A USB hub has to stand upright on the outboard side of a 45 mm square slotted mast, where it can be lifted out without tools. The bracket's datum is an M5 slot nut at the middle of the mast's front face, with x outboard, y to the rear and z up; the mast's side lies at x 22.5, and the hub, 20 × 44 × 230 mm and 160 g, should stand beside it with its base about 25 mm below the datum. Its sockets are in the rear face, the lowest starting 117 mm above its base, and plugging in may press down with 10 N. Two brackets a year are wanted, for a dry lab.

A pocket that is open on top lets the hub drop in and lift out. It has 0.4 mm of play all round and 3 mm walls and floor. It is 97 mm deep, so it holds the hub upright and still ends 20 mm below the lowest socket.

For two pieces a year I print it in PA12, which makes pocket and fixing in one piece.

A 5 mm gusset reaches round to the mast's front and takes a single M5 screw. One screw is enough, because the pocket's inner wall lies along the mast's side and stops the bracket from turning. Hub and hand together give about 12 N at 36 mm from the screw. The wall answers 27 mm below it, with about 15 N.

The gusset is 62 mm high at the pocket and slopes down to 32 mm across the mast's front.

CAD program (build123d, mm):

```python
"""Hub bracket. About its screw on the mast's front: a gusset with a pocket outside the mast, in which the hub stands."""

from build123d import *

X = Vector(1, 0, 0)
Y = Vector(0, 1, 0)
UP = (Align.CENTER, Align.CENTER, Align.MIN)
CUT = Mode.SUBTRACT
P = 45
PLATE_T = 5
HUB_Z, HUB_SIZE, HUB_SCREW_Z, HUB_WALL, HUB_PLAY = 935, (20, 44, 230), 962, 3, 0.4


def facing(at, way, x_dir=None):
    """A place whose z axis points along way."""
    return Plane(origin=at, z_dir=way, x_dir=x_dir or (Y if abs(Vector(way).X) > 0.9 else X)).location


def across(y):
    """The XZ sketch plane at y; extrusions from it run toward -y."""
    return Plane.XZ.offset(-y)


def block(xs, ys, zs, mode=Mode.ADD):
    with Locations((min(xs), min(ys), min(zs))):
        Box(*(abs(b - a) for a, b in (xs, ys, zs)), align=Align.MIN, mode=mode)


def bosses(d, spots, way, length, mode=Mode.ADD):
    with Locations(*[facing(at, way) for at in spots]):
        Cylinder(d / 2, length, align=UP, mode=mode)


def holes(d, mouths, way, depth, lead_in=0):
    bosses(d, mouths, way, depth, CUT)
    if lead_in:
        with Locations(*[facing(at, way) for at in mouths]):
            Cone(d / 2 + lead_in, d / 2, lead_in, align=UP, mode=CUT)


w, d = (side + 2 * HUB_PLAY for side in HUB_SIZE[:2])
low, wall, out = HUB_Z - HUB_SCREW_Z, HUB_WALL, P / 2
with BuildPart() as bracket:
    with BuildSketch(across(0)):
        Polygon((-out + 3, low), (out + w + 2 * wall, low), (out + w + 2 * wall, low + 62), (out, low + 62), (-out + 3, low + 32), align=None)
    extrude(amount=PLATE_T)
    block((out, out + w + 2 * wall), (0, d + wall), (low, low + 100))
    block((out + wall, out + wall + w), (0, d), (low + wall, low + 100), CUT)
    block((out, out + w + 2 * wall), (-wall, 0), (low, low + 100))
    holes(5.5, [(0, -PLATE_T, 0)], Y, PLATE_T)

result = bracket.part
```
